To pull a disk drive's plug out of a server, a finger needs leverage: the plug holds with up to 45 N, must move 4 mm, and the hand should give no more than 25 N. The part turns on a 2 mm pin, the origin here. The bay's wall is 6.2 mm to the right, with a cut-out from 0.9 mm behind the pin to 3.6 mm ahead of it. Right open, the part must stay within 5.9 mm to the right. The carrier stops its hook 7.0 mm behind the pin when open, and its back 2.5 mm ahead of the pin when shut. A button's catch holds its far end 47.5 mm to the left, 5.0 mm ahead. A torsion spring 3.9 mm wide and 4.0 mm long sits round the pin at mid-height. The room is 10.6 mm high at the pin and 12.4 mm along the front, and the server's cover closes 9 mm ahead. Cooling air of 0.6 l/s passes through the part. Yearly need: 1,000,000.

The finger pulls about 45 mm from the pin and the wall is 6.2 mm away, so 45 N at the plug takes about 6 N, rising to 8 N as the hook swings back.

The hook is 7.2 mm long. Shut, it leans 18° forward into the cut-out. Over 70° of travel it pushes the carrier out by 4.9 mm, and it ends inside the 5.9 mm limit. At 25 N by hand its tip carries 25 × 45/7.2 = 156 N. That bends its 2.4 × 5.7 mm root, 3.8 mm nearer the pin, with about 110 MPa, which zinc die casting stands; many moulded plastics would not. The lever is nickel-plated after tumbling.

A gap splits the hinge into two knuckles for the spring. Along the front the part is a trough with a 2 mm face, stiff for its weight. Four windows of about 7.7 × 8.4 mm let the air through at 2.3 m/s. The far end has a toe that sits 0.25 mm behind the catch, so it can snap in freely.

CAD program (CadQuery, mm):

```python
"""Lever, shut. The hinge pin, the brief's origin, stands at HINGE, with its mid-height at MID_Z; right is +x and ahead is +y.
Right open, all of it lies within 5.9 to the right of the pin."""

from math import cos, radians, sin, tan
import cadquery as cq


def polar(r, angle, about=(0, 0)):
    return (about[0] + r * cos(radians(angle)), about[1] + r * sin(radians(angle)))


SHIELD_Y, FACE_Y, FRONT_Y = 117, 126.5, 131.5
MID_Z = 7.8
HINGE, HINGE_PIN_D, KNUCKLE_X, KNUCKLE_H, KNUCKLE_GAP, LEVER_H, VENT_H = (32, 124), 2, 24, 10, 4, 12, 8.6
HOOK_L, HOOK_R, HOOK_LEAD = 7.2, 1.3, 18  # it leans forward when shut, and pries the plug out by 4.9 in a cut-out of 4.5
LEVER_PLATE, CATCH_Y, CATCH_LAP, CATCH_PLAY, CATCH_SLOPE = 129.5, 129, 1.2, 0.25, 20
ROCKER = (-15.5, 123.5)
TOE_X, CATCH_X = ROCKER[0] - CATCH_LAP / 2, ROCKER[0] + CATCH_LAP / 2  # in line with the button's pin at ROCKER, so that the lever can't pull the catch open

LEVER_VENTS = [(-12.8 + 9.1 * i, -4.9 + 9.1 * i) for i in range(4)]  # windows for the cooling air
LEVER_TROUGHS = [(LEVER_VENTS[0][0] - 0.4, LEVER_VENTS[-1][1] + 0.4, VENT_H + 0.2), (21, 45, KNUCKLE_GAP)]


def core(x0, x1, h, start, end, draft):
    """A block with rounded corners along y, narrowing by the draft angle."""
    section = cq.Sketch().rect(x1 - x0, h).vertices().fillet(0.8)
    return (
        cq.Workplane("XZ", origin=((x0 + x1) / 2, start, MID_Z))
        .placeSketch(section)
        .extrude(start - end, taper=draft)
    )


def lever_cores():
    """What the die's slide leaves open: the trough, the gap between the knuckles and the vents."""
    cores = cq.Workplane("XY")
    for x0, x1, h in LEVER_TROUGHS:
        cores = cores.union(core(x0, x1, h + 0.6, SHIELD_Y + 2, LEVER_PLATE, 1.8))
    for x0, x1 in LEVER_VENTS:
        cores = cores.union(core(x0, x1, VENT_H, LEVER_PLATE, FRONT_Y, 3))
    return cores


(hx, hy), toe = HINGE, CATCH_Y - CATCH_PLAY
toe_end = TOE_X + (toe - 0.3 - FACE_Y) * tan(radians(CATCH_SLOPE))


def back(x):
    """The y of the lever's back, which leans slightly from the toe to the hinge."""
    return FACE_Y + 0.4 * (x - toe_end) / (hx - 6 - toe_end)


# The upper half, from the parting plane at MID_Z
corners = [
    (CATCH_X + 0.3, back(CATCH_X + 0.3)),
    (hx - 6, FACE_Y + 0.4),
    (hx - 2, hy - 1),
    (hx + 2.8, hy + 1.5),
    (hx - 3.5, FRONT_Y),
    (CATCH_X + 0.3, FRONT_Y),
]
plan = cq.Sketch().polygon(corners + corners[:1])
for (u, v), radius in ((corners[1], 2), (corners[4], 2), (corners[5], 0.6)):
    plan = plan.reset().vertices(cq.selectors.NearestToPointSelector((u, v, 0))).fillet(radius)
plan = plan.reset()

base = cq.Workplane("XY", origin=(0, 0, MID_Z))
plate = base.placeSketch(plan).extrude(LEVER_H / 2, taper=1.3)
catch = (
    cq.Workplane("XY", origin=(0, 0, MID_Z))
    .polyline([(TOE_X, toe - 0.3), (toe_end, FACE_Y), (0, back(0)), (0, toe), (TOE_X, toe)])
    .close()
    .extrude(LEVER_H / 2, taper=1.3)
)
knuckle = cq.Workplane("XY", origin=(hx, hy, MID_Z)).circle(3.4).extrude(LEVER_H / 2, taper=1.3)
hook = (
    cq.Workplane("XY", origin=(*polar(HOOK_L / 2, HOOK_LEAD, HINGE), MID_Z))
    .slot2D(HOOK_L + 2 * HOOK_R, 2 * HOOK_R, HOOK_LEAD)
    .extrude(LEVER_H / 2, taper=1.3)
)

# The knuckles are lower than the lever, and hold the hinge pin
step = (
    cq.Workplane("XY", origin=((KNUCKLE_X + 45) / 2, (SHIELD_Y + FRONT_Y + 1) / 2, MID_Z + LEVER_H / 2))
    .rect(45 - KNUCKLE_X, FRONT_Y + 1 - SHIELD_Y)
    .extrude(-(LEVER_H - KNUCKLE_H) / 2, taper=10)
)
pin_hole = (
    cq.Workplane("XY", origin=(hx, hy, MID_Z + KNUCKLE_H / 2))
    .circle((HINGE_PIN_D + 0.25) / 2)
    .extrude(-KNUCKLE_H / 2, taper=1.5)
)

half = plate.union(catch).union(knuckle).union(hook).cut(step).cut(pin_hole)
lever = half.mirror("XY", (0, 0, MID_Z), union=True).cut(lever_cores())

result = lever
```
